Growers open and close this lid with wet gloves dozens of times a day. It closes the filling neck of a drone's 20 L pesticide tank.
- Neck: HDPE, 88 mm outside. Two turns of right-hand thread at 4 mm pitch stand 1.7 mm proud, start 3 mm below the rim and have flanks of 18 degrees.
- A 2 mm foam gasket, 92.1 mm outside, is held by its edge in the lid's bore, against the top. It seals on the rim when pressed to 1.4 mm.
- The pumps draw up to 7.3 L/min, so air must get in while no liquid gets out. A bought breather for this snaps into a 6 mm hole in a 2.5 mm wall.
- Blown necks vary by some tenths of a millimetre.
- Pesticide, sun, drops onto concrete.
- 4,000 a year.

Polypropylene resists the chemicals, survives drops and is springy enough to be pushed off a threaded core. That last point sets the thread: it stands only 1.3 mm proud, so that the mould needs no unscrewing gear, and its upper flank leans 45 degrees from square to the pull. Polypropylene on steel has a friction angle of about 14 degrees, so a thread with an upper flank of 18 degrees, like the neck's, would sooner tear than slide off the core. The cap stretches by 3% as it leaves the core, which warm polypropylene bears.

Plain polypropylene turns brittle in the sun, so the grade is a UV-stabilised one.

The bore is about 4.3 mm wider than the neck, and the neck's ridge takes 3.4 mm of that. The two threads overlap by about 0.7 mm on the radius. At the ridge's top turn 0.95 mm is left across the bore, so a neck blown a few tenths too wide still turns. A bore 0.8 mm narrower would leave only 0.15 mm there, and such a neck would jam. Only the top 2 mm of the bore are narrower, 91.4 mm across, to grip the edge of the 92.1 mm gasket; the neck's ridge stays below them. The cap's thread is placed to bear under the neck's when the gasket is down to 1.4 mm. With its upper flank at 45 degrees, it sits about 0.6 mm lower for this than it would with one of 18 degrees.

The skirt is 18 mm deep and covers both turns. Twelve ribs outside bring the cap to about 101 mm across and give a wet glove its grip. The top is 2.5 mm thick with a 6 mm hole in the middle, as the breather asks.

The part in CadQuery (millimetres):

```python
"""Filler cap, of UV-stabilised polypropylene. z = 0 is the inside of its top; the neck's rim lies 1.4 mm below."""

import math
import cadquery as cq


def tan(angle):
    return math.tan(math.radians(angle))


SHELL = 2.5
FILLER = (-138, 88, 244)
GASKET = 2
FILLER_SKIRT = 18
CAP_DRAFT = 1.1
NECK_PITCH = 4
NECK_TURNS = 2
NECK_THREAD = 1.7
CAP_THREAD = 1.3
CAP_PLAY = 4.3
GASKET_SEAT = 91.4  # grips the edge of the 92.1 gasket
THREAD_START = 3
UPPER_FLANK = 45  # slides off the mould's core
LOWER_FLANK = 18
SQUEEZED = 0.7 * GASKET


def thread_turns(r, high, top):
    """A right-hand ridge that stands so high on the radius r, with a break each turn; it ends at z = top."""
    foot = r - math.copysign(0.5, high)
    path = cq.Wire.makeHelix(NECK_PITCH, 0.95 * NECK_PITCH, r)
    crest = r + high
    upper, lower = (0.4 + abs(crest - foot) * tan(angle) for angle in (UPPER_FLANK, LOWER_FLANK))
    section = [(x - z * tan(2), z) for x, z in [(foot, upper), (crest, 0.4), (crest, -0.4), (foot, -lower)]]
    arc = cq.Workplane("XZ").polyline(section).close().sweep(path, isFrenet=True)
    arc = arc.rotate((0, 0, 0), (0, 0, 1), 99)
    return [arc.translate((0, 0, top + (k - NECK_TURNS) * NECK_PITCH)) for k in range(NECK_TURNS)]


neck = FILLER[1]
skirt = FILLER_SKIRT
rim = SQUEEZED
vent = 6

bore = (neck + CAP_PLAY) / 2
r, flank = bore + 2.4, 0.8 + (NECK_THREAD + CAP_THREAD - CAP_PLAY / 2 - 0.1) * tan(UPPER_FLANK) + 0.08

cap = (
    cq.Workplane("XY", origin=(0, 0, -skirt))
    .circle(r)
    .extrude(skirt + SHELL, taper=1)
    .edges(">Z")
    .fillet(2)
)
ribs = (
    cq.Workplane("XY", origin=(0, 0, -skirt))
    .polarArray(r + 0.1, 0, 360, 12)
    .rect(3.4, 3.2)
    .extrude(skirt, taper=2)
)
cap = cap.union(ribs)

# Below the gasket the bore is wider, for necks that vary
seat = GASKET_SEAT / 2
wide = bore + 0.1 - (rim + THREAD_START + NECK_PITCH - GASKET) * tan(CAP_DRAFT)
hollow = (
    cq.Workplane("XZ")
    .polyline([
        (0, 0),
        (seat, 0),
        (seat + GASKET * tan(CAP_DRAFT), -GASKET),
        (wide, -GASKET),
        (wide + (skirt - GASKET) * tan(CAP_DRAFT), -skirt),
        (0, -skirt),
    ])
    .close()
    .revolve(360, (0, 0, 0), (0, 1, 0))
)
cap = cap.cut(hollow)

for turn in thread_turns(bore + 0.1, -CAP_THREAD, -rim - THREAD_START - flank):
    cap = cap.union(turn)

result = cap.cut(cq.Workplane("XY").circle(vent / 2).extrude(SHELL))
```
